A robot arm's shoulder is driven from one side. On the other side it turns on a fixed pin, and this part holds that pin on the turret's plate.

- The shoulder's axis is level, 21 mm above the plate's top.
- Pin: 8 x 16 mm dowel. Beyond this part it must carry a 1 mm spacer ring and a bearing 5 mm wide.
- Plate: 6 mm thick, with two 5.5 mm holes 24 mm apart, square to the axis and centred under it. M4 x 16 screws with 0.8 mm washers come up from below.
- The arm's width varies by some tenths, and the part has to be set against the spacer ring, wherever that lies.
- If the arm's tip is blocked while the turret stalls at 4.4 N m, the two sides of the shoulder, 45 mm apart, take it as a pair of forces.
- 200 a year.

The worst load is 4.4 N m / 45 mm, about 100 N on the pin, level and 21 mm above the foot. A plain aluminium block sawn from flat bar takes that easily.

Its thickness comes from the pin: of 16 mm, the spacer and the bearing need 6, so 10 mm stay in the block. The seat is reamed 0.02 mm under size, which holds the dowel by its press fit, with a chamfer to start it.

The block is 36 mm long and 32 high, which leaves 7 mm of metal above the pin. Two M4 threads rise from the foot, 12 mm deep; the screws reach about 9 mm into them. At 24 mm apart they hold the 2.1 N m of tilt with some 90 N each.

The foot is flat and has no locating pins, so the block slides within the plate's oversize holes until it meets the spacer, and is then clamped.

The part in OpenSCAD (millimetres):

```openscad
// Idler block.

$fn = 96;

JOURNAL = 8;
TURRET_PLATE_Z = 1063;
TURRET_PLATE_T = 6;
SHOULDER_Z = 1090;
IDLER = [10, 36, 32];
IDLER_SCREWS = 24;
PIN_TIGHT = 0.02;
LEAD_IN = 0.4;
TURRET_PLATE_TOP = TURRET_PLATE_Z + TURRET_PLATE_T;
IDLER_TAP = 12;
eps = 0.01;

// A round bar along Z.
module rod(d, z0, z1) {
    translate([0, 0, z0])
        cylinder(d = d, h = z1 - z0);
}

// The chamfer at the mouth of a bore, below the place's face.
module lead_in(d) {
    translate([0, 0, -LEAD_IN - 0.1])
        cylinder(r1 = d / 2 - 0.1, r2 = d / 2 + LEAD_IN + eps, h = LEAD_IN + 0.1 + eps);
}

// A place on an axis that runs along x; its Z is +x, its X is +y.
module along_x(y, z, x = 0) {
    translate([x, y, z])
        rotate([90, 0, 90])
            children();
}

// A blind thread going up from z = 0; the tap drill runs three pitches further.
module tapped_bore(m, pitch, depth) {
    r = (m - pitch) / 2;
    floor_z = depth + 3 * pitch;
    rotate_extrude()
        polygon([
            [0, -eps],
            [m / 2, -eps],
            [m / 2, depth],
            [r, depth],
            [r, floor_z],
            [0, floor_z + 0.6 * r]
        ]);
}

difference() {
    translate([-IDLER[0] / 2, -IDLER[1] / 2, 0])
        cube(IDLER);

    along_x(0, SHOULDER_Z - TURRET_PLATE_TOP, IDLER[0] / 2) {
        rod(JOURNAL - PIN_TIGHT, -IDLER[0] - eps, eps);
        lead_in(JOURNAL - PIN_TIGHT);
    }

    for (v = [-IDLER_SCREWS / 2, IDLER_SCREWS / 2])
        translate([0, v, 0])
            tapped_bore(4, 0.7, IDLER_TAP);
}
```
